The boom joins a drone's body to a fork that carries two rotors. Lengths are from its inner end.

Two clamps, each 8 mm long, hold it at 7 and 52 mm, between plates 45 mm apart. A 3 mm locating pin enters from above and one from below at 7 mm. The fork's socket takes it from 260.4 to 288.4 mm, with two M3 cross bolts at 270.4 mm, 8 mm above and below the axis. Clamps and fork will be cut to suit your section.

Each rotor lifts 60 N at full thrust. The rotors stand 572 mm out and 277 mm to either side, and one may pull alone. Two cable looms, 7 mm each, run inside, side by side. Rain and spray reach it. Keep it light. Yearly need: 240.

Bending governs: at the outer clamp's face, 120 N x 516 mm gives 62 N m. One rotor alone adds a twist of 60 x 277 = 17 N m. That calls for a closed section, taller than wide, that cannot turn in its clamps.

I use an eight-sided tube, 25 mm wide and 38 mm high, with a 1 mm wall. It leaves 3.5 mm above and below for the clamps, and its 23 mm inner width passes both looms. With a section modulus of about 960 mm³ the bending stress is 64 MPa, and the twist adds about 10 MPa of shear. Extruded 6063-T6 yields at about 170 MPa.

The tube is sawn to 288.4 mm, drilled in one jig and anodised. The 3.2 mm pin holes weaken the top and bottom walls, but they lie in the inner clamp, where there is next to no bending. The 3.4 mm bolt holes go through the side walls, nearer the neutral axis.

The part in CadQuery (millimetres):

```python
"""Boom."""

import math
import cadquery as cq


def sin(degrees):
    return math.sin(math.radians(degrees))


SIDES = (1, -1)
M3_CLEAR = 3.4
WHEELBASE = 1450
SPREAD = 45  # of each arm from its boom
FORK_R = WHEELBASE / 2 * sin(22.5) / sin(SPREAD)  # where the axes of boom and arms meet
TUBE_W, TUBE_H, TUBE_CORNER, TUBE_R = 25, 38, 7, 4
TUBE_WALL = 1
BOOM_START = 98  # from the centre
BOOM_CLAMPS = (105, 150)  # from the centre
KEY_HOLE = 3.2
FORK_FLOOR = -6
FORK_BOLT = -24
CROSS_BOLTS = 16  # one above the other; they pin the bonded tube, and are only run up snug


def tube(length, grow=0):
    corner = TUBE_CORNER + grow * (2 - math.sqrt(2))
    return (
        cq.Workplane("YZ")
        .rect(TUBE_W + 2 * grow, TUBE_H + 2 * grow)
        .extrude(length)
        .edges("|X")
        .chamfer(corner)
        .edges("|X")
        .fillet(TUBE_R + grow)
    )


BOOM_L = FORK_R + FORK_FLOOR - BOOM_START
BOOM_KEY = BOOM_CLAMPS[0] - BOOM_START
length = BOOM_L
bolts_at = FORK_R + FORK_BOLT - BOOM_START
key_at = BOOM_KEY

bolts = (
    cq.Workplane("XZ")
    .pushPoints([(bolts_at, s * CROSS_BOLTS / 2) for s in SIDES])
    .circle(M3_CLEAR / 2)
    .extrude(TUBE_W, both=True)
)
keys = (
    cq.Workplane("XY")
    .center(key_at, 0)
    .circle(KEY_HOLE / 2)
    .extrude(TUBE_H, both=True)
)

result = tube(length).cut(tube(length, -TUBE_WALL)).cut(bolts).cut(keys)
```
